- Job: coloured trim on the left front of a toy robot's waist, from near the middle round to the side seam.
- Datum: x from the torso's middle, z from the floor, seam at y = 0.
- The torso surface under it is 30 to 31 mm from the middle at the flank and 19.5 to 20.5 mm in front of the seam. Its wall is 2 mm thick.
- The surface round it stands 1.6 mm proud. The recess runs from about z 178.5 to 187 at x 4, and from about z 186.5 to 198.5 at the flank.
- Two 2.7 mm holes run front to back through the wall at (x 11, z 185.5) and (x 22, z 191).
- At the seam a rear panel brings half of a round boss: radius 7, centre x 26, z 192.5.
- No working load, but children will pick at the edges. Splashes of water.
- 100,000 a year.

The panel has to sit where a fingernail finds no edge. It is 1.3 mm thick over a 0.1 mm glue gap, so its face lies 0.2 mm below the surface round it. That alone wouldn't keep a child's nail out beside it. The recess widens toward the front by 0.7° a side, and if the panel's edges narrowed by as much, the groove between them would grow from 0.2 mm at the seam to 0.7 mm at the front. So the edges widen toward the front with the recess, which leaves 0.2 mm all round. It is moulded in red ABS, which needs no paint and glues well to the torso.

Two 2.6 mm pegs enter the holes. Being apart in both directions, they place the panel and stop it turning while the glue sets. They reach 2.4 mm below the torso's surface, right through its 2 mm wall. Pegs and edges all run front to back, so the part leaves a plain two-part mould although it wraps round to the flank.

There it carries the front half of the round boss, whose top is 33 mm from the torso's middle, so that the two panels read as one at the seam.

The part in build123d (millimetres):

```python
"""Left waist panel."""

import math
from functools import cache
from itertools import accumulate, pairwise
from build123d import *

PANEL = 1.3
DRAFT = 1.5
CORE_DRAFT = 0.7
GAP = 0.1
FAR = 45
PEG_D, PEG_L = 2.6, 2.4
TORSO = ((158, 31.5, 19.5, 18.5), (172, 31.5, 19.5, 18.5), (184, 31.5, 19.5, 18.5),
         (190, 30, 19.5, 18.5), (198, 30.5, 20.5, 19), (208, 34, 26, 23),
         (217, 35, 29, 24), (232, 35, 29.5, 24), (241, 35, 26, 24), (246, 34, 18, 21), (247, 30, 12, 15))
CHEST = ("zxy", 0.2, (0.17, 0.17, 0.42, 0.42), tuple((z, -w, w, front) for z, w, front, _ in TORSO))
WAIST = [(4.5, 179), (21, 182), (29, 186.5), (40, 187.5), (40, 198), (22, 198.5), (12, 191), (8, 188.8), (4.5, 187)]
WAIST_BOSS = (26, 192.5, 7)
WAIST_PEGS = [(11, 185.5), (22, 191)]


def point(axes, *values):
    """A point from its coordinates in the order of axes, such as "zyx"."""
    return Vector(*(values[axes.index(k)] for k in "xyz"))


def eased(rows, count):
    """Rows at even steps along the smooth line that the given rows steer."""
    for _ in range(4):
        cuts = [[u + f * (v - u) for u, v in zip(a, b)] for a, b in pairwise(rows) for f in (0.25, 0.75)]
        rows = [rows[0], *cuts[1:-1], rows[-1]]
    run = [0, *accumulate(math.dist(a[:4], b[:4]) for a, b in pairwise(rows))]
    out = []
    for s in (run[-1] * i / (count - 1) for i in range(count)):
        k = max(k for k in range(len(rows) - 1) if run[k] <= s)
        out.append([u + (s - run[k]) / (run[k + 1] - run[k]) * (v - u) for u, v in zip(rows[k], rows[k + 1])])
    return out


def edge_at(fine, column, way, at, grow):
    """One edge of the outline at a place, moved out by grow square to itself."""
    reach = []
    for a, b in pairwise(fine):
        slope = (b[column] - a[column]) / (b[0] - a[0])
        foot = min(max(at + grow * way * slope / math.hypot(1, slope), a[0]), b[0])
        if abs(foot - at) <= abs(grow) + 1e-9:
            reach.append(way * (a[column] + slope * (foot - a[0])) + math.copysign(math.sqrt(max(grow ** 2 - (foot - at) ** 2, 0)), grow))
    return way * (max(reach) if grow > 0 else min(reach))


@cache
def skin(form, grow=0.0, side=1, past=False):
    """One side of a sculpted body, grown or shrunk by grow. It stands on its parting plane; a room, or with past, it runs 1 beyond."""
    axes, soft, bevels, rows = form
    rows = [(*row, *bevels)[:8] for row in rows]
    fine, lean, wires = eased(rows, 120), math.tan(math.radians(DRAFT)), []
    first, last = rows[0][0] - min(grow, 0), rows[-1][0] + min(grow, 0)
    for at, *sizes, c0, c1, s0, s1 in eased(rows, 3 * len(rows) - 3):
        share = (at - rows[0][0]) / (rows[-1][0] - rows[0][0])
        at = first + share * (last - first)
        u0, u1, h = (edge_at(fine, column, way, at, grow) for column, way in ((1, -1), (2, 1), (3, 1)))
        runs, feet = [], []
        for c, s, moved in ((c0, s0, sizes[0] - u0), (c1, s1, u1 - sizes[1])):
            run, rise = c * (sizes[1] - sizes[0]), (1 - s) * sizes[2]
            half = math.atan2(rise, run) / 2
            runs.append(max(run + moved * (1 - math.tan(half)), 0.3))
            feet.append(min(max(h - rise - (h - sizes[2]) * (1 - math.tan(math.pi / 4 - half)), 0.15 * h), h - 0.3))
        fit = min(1, 0.92 * (u1 - u0) / sum(runs))
        corners = [(u0 - lean, -1), (u0 + lean * feet[0], feet[0]), (u0 + fit * runs[0], h),
                   (u1 - fit * runs[1], h), (u1 - lean * feet[1], feet[1]), (u1 + lean, -1)]
        poles = [(a[0] + f * (b[0] - a[0]), a[1] + f * (b[1] - a[1])) for a, b in pairwise(corners) for f in (soft, 1 - soft)]
        poles = [point(axes, at + lean * (1 - 2 * share) * w, u, side * w) for u, w in (corners[0], *poles[1:-1], corners[-1])]
        wires.append(Wire([Edge.make_bspline(poles, [0, 0, *range(9), 8, 8], 2), Edge.make_line(poles[-1], poles[0])]))
    body = Solid.make_loft(wires)
    return body if past or grow < 0 else body.split(Plane((0, 0, 0), z_dir=point(axes, 0, 0, side)))


ORDER = {"x": "xyz", "y": "yxz", "z": "zxy"}


def along(axis, at, place, way=1):
    """The location whose z axis runs along an axis through at, the two other coordinates."""
    return Plane(point(ORDER[axis], place, *at), point(ORDER[axis], 0, 1, 0), point(ORDER[axis], way, 0, 0)).location


def rod(axis, at, d, start, end, draft=0.0):
    """A round boss or core pin, d across at start and widening toward end by its draft."""
    length, plane = abs(end - start), Plane(along(axis, at, start, math.copysign(1, end - start)))
    return Solid.make_cone(d / 2, d / 2 + length * math.tan(math.radians(draft)), length,
                           plane) if draft else Solid.make_cylinder(d / 2, length, plane)


def slab(x0, x1, y0, y1, z0, z1):
    return Solid.make_box(abs(x1 - x0), abs(y1 - y0), abs(z1 - z0), Plane((min(x0, x1), min(y0, y1), min(z0, z1))))


def widened(points, grow):
    """A polygon that runs anticlockwise, with its sides moved out by grow."""
    if sum(a[0] * b[1] - b[0] * a[1] for a, b in zip(points, points[1:] + points[:1])) < 0:
        points = points[::-1]
    ways = [(Vector(b) - Vector(a)).normalized().rotate(Axis.Z, -90) for a, b in zip(points, points[1:] + points[:1])]
    return [Vector(p) + (a + b) * (grow / (1 + a.dot(b))) for p, a, b in zip(points, ways[-1:] + ways, ways)]


def outline(*shapes, grow=0.0):
    """A sketch of polygons and circles (u, v, r), grown all round by grow, and of ready faces."""
    with BuildSketch() as sketch:
        for shape in shapes:
            if isinstance(shape, list):
                Polygon(*widened(shape, grow), align=None)
            elif isinstance(shape, tuple):
                with Locations(shape[:2]):
                    Circle(shape[2] + grow)
            else:
                add(shape)
    return sketch.sketch


def prism(axis, start, end, *shapes, draft=0.0, grow=0.0):
    """An outline extruded along an axis; it narrows toward end by its draft."""
    with BuildPart() as part:
        extrude(outline(*shapes, grow=grow), abs(end - start), dir=(0, 0, 1), taper=draft)
        if (end < start) != (axis == "y"):
            mirror(about=Plane.XY, mode=Mode.REPLACE)
    return along(axis, (0, 0), start, -1 if axis == "y" else 1) * part.part


def ball(centre, r):
    return Solid.make_sphere(r, Plane(centre))


def cut(*tools):
    add(list(tools), mode=Mode.SUBTRACT)


def keep(*regions):
    add(list(regions), mode=Mode.INTERSECT)


def within(solid, *regions):
    with BuildPart() as part:
        add(solid)
        keep(*regions)
    return part.part


def less(solid, *tools):
    with BuildPart() as part:
        add(solid)
        cut(*tools)
    return part.part


def panel(form, region, side=1, thick=PANEL):
    """A piece of armour that lies on a form."""
    return less(within(skin(form, GAP + thick, side), region), skin(form, GAP, side, True))


def pegs(form, axis, spots, side=1):
    """Pegs under a panel, which reach through the wall that it lies on."""
    return less(within(skin(form, GAP + PANEL / 2, side), *(rod(axis, at, PEG_D, 0, side * FAR) for at in spots)), skin(form, -PEG_L, side))


def flank_bosses(boss, side, ways=(-1, 1)):
    x, z, r = boss
    return [within(ball((way * x, 0, z), r), slab(way * (x + r - 2.6), way * FAR, 0, side * FAR, 0, 400)) for way in ways]


@cache
def make_left_waist_panel():
    with BuildPart() as waist:
        # Its edges widen toward the front with the torso's recess, and stay 0.2 inside it
        add(panel(CHEST, prism("y", -FAR, 2, WAIST, grow=0.5, draft=CORE_DRAFT), -1))
        add([*(less(boss, skin(CHEST, GAP + 0.5, -1, True)) for boss in flank_bosses(WAIST_BOSS, -1, [1])), pegs(CHEST, "y", WAIST_PEGS, -1)])
    return waist.part


result = make_left_waist_panel()
```
